Design the bearing block for a 10 mm shaft that rocks through 17° as the robot's sprung wheels rise and fall. Two blocks, 196 mm apart, carry the one shaft.

Take the top of the base plate as datum. The shaft's axis is horizontal, 15 mm above it. The shaft runs in a bought flanged bronze bush, 13 mm outside, with a 1.5 mm flange and 14.5 mm of body behind it. The flange faces outward and takes the side thrust.

Two M4 studs stand 36 mm out of the plate, 12 mm to either side of the shaft's axis. A lock nut needs 5 mm of each. The studs are pressed in and may be a few tenths off, yet both bushes must line up. The worst load is 206 N in any direction. Sixty a year.

I saw the block from 30 × 15 mm flat bar in 6061-T6, 36 mm long. It then stands on a drawn face and needs no milling. Its 30 mm height puts the bore exactly in the middle, 15 mm up, so it fits either way up. It also leaves 6 mm of stud for the 5 mm nut.

The 13 mm bore is drilled and reamed in a jig. The 15 mm width takes the bush's 14.5 mm body, and a 0.5 mm lead-in on one face starts the press fit.

The stud holes are 4.5 mm. That play lets the shaft itself line up both blocks before the nuts are tightened. Between each stud hole and the bore 3.25 mm of metal remains. At the bore's mid-height about 310 mm² carries the 206 N, which is under 1 MPa.

The model, in OpenSCAD:

```openscad
// Pivot block.

$fn = 96;

eps = 0.01;
SIDES = [1, -1];
CLEAR = 4.5;  // M4
CHASSIS_T = 4;
CHASSIS_Z = 16;
CHASSIS_TOP = CHASSIS_Z + CHASSIS_T;
WHEEL_D = 70;
AXLE_Z = WHEEL_D / 2;
BUSH_D = 13;
BLOCK = [15, 36, 2 * (AXLE_Z - CHASSIS_TOP)];  // it fits either way up
BLOCK_STUD = 12;
BLOCK_LEAD_IN = 0.5;

// The bush's bore, down from z = 0, with its lead-in at the top.
module bush_bore() {
    translate([0, 0, -BLOCK[0] - eps])
        cylinder(d = BUSH_D, h = BLOCK[0] + 2 * eps);
    translate([0, 0, -BLOCK_LEAD_IN])
        cylinder(r1 = BUSH_D / 2, r2 = BUSH_D / 2 + BLOCK_LEAD_IN + eps, h = BLOCK_LEAD_IN + eps);
}

module block() {
    difference() {
        translate([-BLOCK[0] / 2, -BLOCK[1] / 2, 0])
            cube(BLOCK);
        translate([BLOCK[0] / 2, 0, AXLE_Z - CHASSIS_TOP])
            rotate([0, 90, 0])
                bush_bore();
        for (s = SIDES)  // their play lets the shaft line both blocks up
            translate([0, s * BLOCK_STUD, -eps])
                cylinder(d = CLEAR, h = BLOCK[2] + 2 * eps);
    }
}

block();
```
